Grit enters this robot's dust bin from a pipe beside the filter. A partition should keep the stream off the filter and let the air pass slowly below. It should also brace the bin's two long walls, as a blocked hose can bring 20 kPa of suction.

Heights are from the bin's floor, depths from its rear outer face.

- Bin: 194.2 wide inside, 436 deep, 613 high, of 1.9 mm steel
- Filter: 145 across, centred at depth 180, from height 353 to the top
- Inlet pipe: 38 across, centred at depth 285, ends at height 502
- Air: 38 litres a second
- Dust must spread over the whole floor and be drawn off from one end
- 120 a year

Only 13.5 mm lie between filter and inlet pipe, so the baffle is a flat sheet at depth 257. It is cut to the full 194.2 mm and welded to both long walls, which makes it their brace.

It spans heights 70 to 520. The gap below lets dust spread and be drawn off. The top edge stands 18 mm above the inlet's end, so the stream cannot blow straight across, though some air will turn over it.

Two windows of 134 x 130 let the air through at about 1 m/s, slow enough for grit to fall. Above 390 the sheet is closed. The upper window does overlap the filter's lowest 37 mm.

The bar between the windows is only 30 mm high and works hardest as a strut. At 20 kPa it takes some 160 x 220 mm of wall, or 704 N. In 1.9 mm sheet it would buckle at about 940 N with hinged ends, and the welds hold it better than that. Laser-cut DC01 needs no bend.

The part in FreeCAD (millimetres):

```python
"""Bin baffle. It shields the filter from the inlet, and props the two long walls against the vacuum.

It is drawn where it sits in the robot, z up: the bin's floor lies at z = 779.9, and its rear outer face at y = -395."""

import FreeCAD as App
import Part
from FreeCAD import Vector

T19 = 1.9
BODY_X = 395
DUST_X = -197
DUST_MID = (DUST_X - BODY_X) / 2
BAFFLE_Y = -138
BAFFLE_ZS = (850, 1300)


def window(u, v, width, height, radius):
    block = Part.makeBox(width, T19, height, Vector(u - width / 2, BAFFLE_Y, v - height / 2))
    corners = [e for e in block.Edges if abs(e.Length - T19) < 1e-6]
    return block.makeFillet(radius, corners)


width = DUST_X + BODY_X - 2 * T19
baffle = Part.makeBox(width, T19, BAFFLE_ZS[1] - BAFFLE_ZS[0], Vector(DUST_MID - width / 2, BAFFLE_Y, BAFFLE_ZS[0]))
for z in (95, 255):
    baffle = baffle.cut(window(DUST_MID, BAFFLE_ZS[0] + z, width - 60, 130, 20))

result = baffle
Part.show(result)
```
